A stack of hydraulic pumps hangs on the flywheel housing of a small diesel, and this part joins the two so that the pump shaft runs true to the crankshaft. The housing is SAE 5: a 314.3 mm pilot bore and eight M10 threads on a 333.4 mm circle, the first 22.5° from level, on a face 356 mm across, with a flexible coupling starting 7 mm inside that face and a flywheel 300 mm across behind it; the pumps have an SAE B flange, 15 mm thick, with a 101.55 mm pilot 9 mm long and two M12 screws 146 mm apart, level with each other. The stack weighs 39 kg, with its centre about 210 mm from its flange, jolts reach three times gravity, the housing must be vented, and 300 are needed a year.

Alignment decides this part: both pilots must share one axis. I cut a 15 mm S355 disc by laser, then machine the housing spigot and the pump's bore in one set-up, so no second clamping comes between them.

The disc is 356 mm across, like the housing. Its spigot is 314.25 mm and 4 mm high, which gives 0.05 mm of clearance and stays 3 mm from the coupling. The rim keeps 11 mm under the eight screws.

The pump bore is 101.6 mm, 0.05 mm over the pilot, and goes right through; 15 mm of depth takes the 9 mm pilot. The two M12 threads also use the full 15 mm, 1.25 times their diameter. In a jolt the stack bends the joint with 39 × 9.81 × 3 × 0.21 = 240 N m.

Four 9 mm holes on a 260 mm circle vent the housing, and the lower two let out oil or water that rises to about 95 mm below its centre. With these alone, what lies lower would stay in, and the flywheel, 150 mm in radius, would dip about 55 mm into it. So a fifth 9 mm hole, 148 mm straight below the centre, drains the housing down to 152.5 mm, which is 2.5 mm below the flywheel, and leaves 4.6 mm of metal to the spigot's edge. The four on the circle also hold the disc down for machining, which leaves its edge and face free.

The part in build123d (millimetres):

```python
"""Pump plate."""

import math
from functools import cache
from build123d import *

CUT = Mode.SUBTRACT
CLEAR = {3: 3.4, 4: 4.5, 5: 5.5, 6: 6.6, 8: 9, 10: 11, 12: 13.5, 14: 15.5, 16: 17.5}
BELL_D, BELL_PILOT, BELL_PCD, BELL_BOLTS, PUMP_PLATE_T, BELL_SPIGOT = 356, 314.3, 333.4, 8, 15, 4  # SAE 5 flywheel housing
PUMP_PILOT = 101.6
PUMP_BOLTS = 146
SPIGOT_D = BELL_PILOT - 0.05
BELL_VENTS = 260
BELL_DRAIN = 148  # below the centre


def polar(r, angle, centre=(0, 0)):
    return centre[0] + r * math.cos(math.radians(angle)), centre[1] + r * math.sin(math.radians(angle))


def ring_of(diameter, count, start=0, centre=(0, 0)):
    return [polar(diameter / 2, start + 360 * k / count, centre) for k in range(count)]


def outline(corners):
    """A flat face through corners (u, v), or (u, v, radius) where rounded."""
    points, runs = [Vector(*c[:2]) for c in corners], []
    for k, (p, c) in enumerate(zip(points, corners)):
        if len(c) < 3 or not c[2]:
            runs.append([p])
            continue
        a, b = (points[k - 1] - p).normalized(), (points[(k + 1) % len(points)] - p).normalized()
        half = math.acos(a.dot(b)) / 2
        runs.append([p + a * (c[2] / math.tan(half)), p + (a + b).normalized() * (c[2] / math.sin(half) - c[2]), p + b * (c[2] / math.tan(half))])
    edges = []
    for run, following in zip(runs, runs[1:] + runs[:1]):
        edges += [Edge.make_three_point_arc(*run)] if len(run) == 3 else []
        edges += [Edge.make_line(run[-1], following[0])] if (following[0] - run[-1]).length > 1e-6 else []
    return Face(Wire(edges))


def rods(starts, way, d, length, mode=Mode.ADD):
    add([Solid.make_cylinder(d / 2, length, Plane(p, z_dir=way)) for p in starts], mode=mode)


def rod(a, b, d, mode=Mode.ADD):
    rods([a], Vector(b) - Vector(a), d, (Vector(b) - Vector(a)).length, mode)


def holes(plane, spots, d, reach=400):
    """Holes square to a plane, reach deep to each side of it."""
    rods([plane.offset(-reach).from_local_coords(p) for p in spots], plane.z_dir, d, 2 * reach, CUT)


def turned(profile, place=Location(), mode=Mode.ADD):
    """Revolves a profile of (radius, z) about the z axis of a place."""
    add(place * Solid.revolve(Plane.XZ * outline(profile), 360, Axis.Z), mode=mode)


BELL_HOLES = ring_of(BELL_PCD, BELL_BOLTS, 180 / BELL_BOLTS)


def pump_plate_blank():
    with BuildPart() as p:
        rod((0, 0, 0), (0, 0, PUMP_PLATE_T), BELL_D)
        holes(Plane.XY, [(0, 0)], PUMP_PILOT)
        holes(Plane.XY, BELL_HOLES, CLEAR[10])
        holes(Plane.XY, ring_of(PUMP_BOLTS, 2), 12)
        holes(Plane.XY, ring_of(BELL_VENTS, 4, 45), CLEAR[8])  # vent the housing, and hold the plate down for milling
        holes(Plane.XY, [(0, -BELL_DRAIN)], CLEAR[8])  # drains the housing to below the flywheel
    return p.part


@cache
def make_pump_plate():
    """Its spigot in the flywheel housing centres the pumps on the crankshaft. The pumps' face is at z = 0, and y points up."""
    face, r = PUMP_PLATE_T - BELL_SPIGOT, SPIGOT_D / 2
    with BuildPart() as p:
        add(pump_plate_blank())
        turned([(BELL_D, face), (BELL_D, PUMP_PLATE_T), (r - 1, PUMP_PLATE_T), (r, PUMP_PLATE_T - 1), (r, face)], mode=CUT)
    return p.part


result = make_pump_plate()
```
